The engine hatch closes with a bought quarter-turn latch that comes without a tongue. Please design one.

Datum is the latch's spindle. It ends in an 8 mm square, 2.8 mm long, then an M6 thread for a flange nut 14 mm across. The body's top flange, which you catch from below, begins 20 mm from the spindle and is level with the square's shoulder when the hatch is fully down. Before that, a foam seal holds the hatch about 0.6 mm high, and turning the handle must draw it down. Turned by 90°, the tongue must let the hatch lift past the flange. Someone may tug at the shut hatch with 200 N. Rain gets in, and the surfaces rub at every opening. 500 a year.

A strip of 3 mm S235, 18 mm wide, is laser-cut and bent once. At 3 mm it is just thicker than the 2.8 mm square, so the nut clamps the tongue and not the end of the square. The hole is 8.2 mm square.

The flat part reaches 26 mm from the spindle, so about 5 mm of it bears under the flange before the bend begins. Beyond that the tip runs on for 14 mm, bent down by 15°. It sits 3.6 mm low and enters first as the handle turns, so it slips under the flange while the seal still holds the hatch up, then draws it down.

With 200 N at the end of the flat, 19 mm from the nut's edge, bending is 3,800 / 27 = 141 MPa there. Beside the square hole only 9.8 mm of width is left, and I estimate 190 MPa, still under the yield of 235 MPa. Turned away, the tongue reaches 9 mm towards the flange, well inside 20 mm. Its ends are rounded by 4 mm. Zinc plating suits a rubbing face better than paint.

The part in build123d (millimetres):

```python
"""Latch tongue. Its top is z = 0"""

import math
from build123d import *

TONGUE_T = 3
TONGUE_W, TONGUE_FLAT, TONGUE_RAMP, TONGUE_ANGLE = 18, 26, 14, 15  # the ramp draws the hatch down


def polar(r, angle):
    return r * math.cos(math.radians(angle)), r * math.sin(math.radians(angle))


CUT = Mode.SUBTRACT


def left_of(way):
    return Vector(-way.Y, way.X)


def outline(points):
    """A face through corners (x, y) or (x, y, radius)."""
    corners = [Vector(*p[:2]) for p in points]
    turns = []
    for k, (p, at) in enumerate(zip(points, corners)):
        u, v = (at - corners[k - 1]).normalized(), (corners[(k + 1) % len(corners)] - at).normalized()
        back = p[2] * math.tan(math.radians(u.get_angle(v)) / 2) if len(p) > 2 else 0
        turns.append((at - u * back, u, at + v * back))
    edges = []
    for (a, u, b), (following, _, _) in zip(turns, turns[1:] + turns[:1]):
        if (b - a).length > 1e-6:
            edges.append(Edge.make_tangent_arc(a, u, b))
        if (following - b).length > 1e-6:
            edges.append(Edge.make_line(b, following))
    face = Face(Wire(edges))
    return face if face.normal_at().Z > 0 else -face


def strip(points, t, r):
    """Section of bent sheet: points are the sharp corners of one face, and the metal lies to their left."""
    corners = [Vector(*p) for p in points]
    ways = [(b - a).normalized() for a, b in zip(corners, corners[1:])]
    near, far = [points[0]], [tuple(corners[0] + left_of(ways[0]) * t)[:2]]
    for p, u, v in zip(corners[1:], ways, ways[1:]):
        outside = u.cross(v).Z > 0
        near.append((p.X, p.Y, r + t * outside))
        far.append((*tuple(p + (left_of(u) + left_of(v)) * t / (1 + u.dot(v)))[:2], r + t * (not outside)))
    return outline([*near, points[-1], tuple(corners[-1] + left_of(ways[-1]) * t)[:2], *far[::-1]])


def oblong(x0, x1, y0, y1, r=0):
    return outline([(x0, y0, r), (x1, y0, r), (x1, y1, r), (x0, y1, r)])


def end_view(x):
    """Sketch plane with the part's y and z; it extrudes toward +x."""
    return Plane.YZ.offset(x)


half, (reach, drop) = TONGUE_W / 2, polar(TONGUE_RAMP, TONGUE_ANGLE)
with BuildPart() as tongue:
    extrude(end_view(-half) * strip([(TONGUE_FLAT + reach, -drop), (TONGUE_FLAT, 0), (-10, 0)], TONGUE_T, TONGUE_T), TONGUE_W)
    ends = tongue.edges().filter_by(lambda edge: abs(edge.length - TONGUE_T) < 0.01)
    fillet(ends, 4)
    extrude(oblong(-4.1, 4.1, -4.1, 4.1), -TONGUE_T, mode=CUT)

result = tongue.part
```
